It joins two air-driven rods to the front of a sliding table and carries tooling. x runs from the centre plane, z from the table top toward the machine's base at z = 30; 3,000 a year.

- Table end face: z = 0 to 10.8, M4 threads 9.5 mm deep at x = ±20, z = 5.
- Rod ends at x = ±10, z = 22.3 are spools: outer flange 13 x 2.9 mm, neck 7 x 5.1 mm, inner collar 9.5 mm. They are already fitted when this part goes on, and must float 0.3 mm sideways.
- Tooling: M5 at x = 0, z = 5 and at x = ±14.5, z = 13, for 8 mm of screw.
- A rubber stop at x = 0, z = 17.5 rests on the inner face. Its 4.4 mm stem is 2.5 mm long, with a 5.5 mm barb behind, 2 mm long.
- Thrust 158 N out, 119 N back; the stop pushes with 440 N.

The spools are in place first, so the plate needs forks open toward the base; it then drops over both at once. Each fork is 7.6 mm wide, with a recess 13.6 mm wide and 3 mm deep for the flange. The neck needs 5 mm of metal, and 5 + 3 sets the thickness at 8 mm. That also gives the tooling its 8 mm of M5 thread.

It is milled from 6061-T6 flat bar in two set-ups and anodised.

The return stop is the worst load. At the screw row the bending is 440 × 12.5 − 119 × 17.3 = 3.4 N·m. About 29 mm of full-thickness width remains between the holes, so the stress is 11 MPa.

The stop's hole is 4.5 mm through a 2.3 mm web, with a 6.2 mm counterbore in which the barb opens. The lower edge ends at z = 28.5, 1.5 mm clear of the machine's plate.

CAD program (CadQuery, mm):

```python
"""End plate. Its inner face lies at y = 0."""

import cadquery as cq

BORE_X = 10
BORE_Z = 22.3  # the rods' axes lie at this z and at x = ±BORE_X
SIDES = (-1, 1)
EDGE = 0.3  # broken edges and lead-ins
SNAP_PLAY = 0.2  # end play that lets a ring or barb spring home
CLEARANCE = {2: 2.4, 4: 4.5}
THREAD_MOUTH = 0.15  # countersink beyond the major radius
M4_COUNTERBORE = 7.5
PLATE_W, PLATE_T, PLATE_TOP, PLATE_BOTTOM, PLATE_CORNER = 49, 8, 0.5, 28.5, 1
PLATE_SCREW_X = 20
PLATE_SCREW_Z = 5
PLATE_SCREW_SINK = 4.2
PLATE_TOOL_HOLES = [(0, 5), (-14.5, 13), (14.5, 13)]  # M5
FORK_W, FORK_RECESS_W, FORK_RECESS_DEPTH, FORK_LEAD = 7.6, 13.6, 3, 0.4
BUMPER_Z = 17.5
BUMPER_STEM_D = 4.5
BUMPER_STEM_LEN = 2.5
BUMPER_COUNTERBORE = 6.2
BUMPER_SINK = PLATE_T - BUMPER_STEM_LEN + SNAP_PLAY

outer_face = cq.Workplane("XZ", origin=(0, -PLATE_T, 0))
fork_mouths = [(s * BORE_X, PLATE_BOTTOM) for s in SIDES]
fork_length = 2 * (PLATE_BOTTOM - BORE_Z)

plate = (
    cq.Workplane("XZ")
    .center(0, (PLATE_TOP + PLATE_BOTTOM) / 2)
    .rect(PLATE_W, PLATE_BOTTOM - PLATE_TOP)
    .extrude(PLATE_T)
    .edges("|Y and <Z")
    .chamfer(PLATE_CORNER)
)

# a fork for each floating joint
plate = (
    plate.copyWorkplane(outer_face)
    .pushPoints(fork_mouths)
    .slot2D(fork_length + FORK_W, FORK_W, 90)
    .cutBlind(-PLATE_T)
    .edges("|Y and >Z")
    .chamfer(FORK_LEAD)
)
plate = (
    plate.copyWorkplane(outer_face)
    .pushPoints(fork_mouths)
    .slot2D(fork_length + FORK_RECESS_W, FORK_RECESS_W, 90)
    .cutBlind(-FORK_RECESS_DEPTH)
)

# screw holes and tapped tool holes
plate = (
    plate.copyWorkplane(outer_face)
    .pushPoints([(s * PLATE_SCREW_X, PLATE_SCREW_Z) for s in SIDES])
    .cboreHole(CLEARANCE[4], M4_COUNTERBORE, PLATE_SCREW_SINK)
)
plate = (
    plate.copyWorkplane(outer_face)
    .pushPoints(PLATE_TOOL_HOLES)
    .cskHole(5, 5 + 2 * THREAD_MOUTH, 90)
)

# bumper hole, with a lead-in on the inner face
plate = (
    plate.copyWorkplane(outer_face)
    .pushPoints([(0, BUMPER_Z)])
    .hole(BUMPER_COUNTERBORE, BUMPER_SINK)
)
plate = (
    plate.copyWorkplane(cq.Workplane("ZX"))
    .pushPoints([(BUMPER_Z, 0)])
    .cskHole(BUMPER_STEM_D, BUMPER_STEM_D + 2 * EDGE, 90)
)

result = plate
```
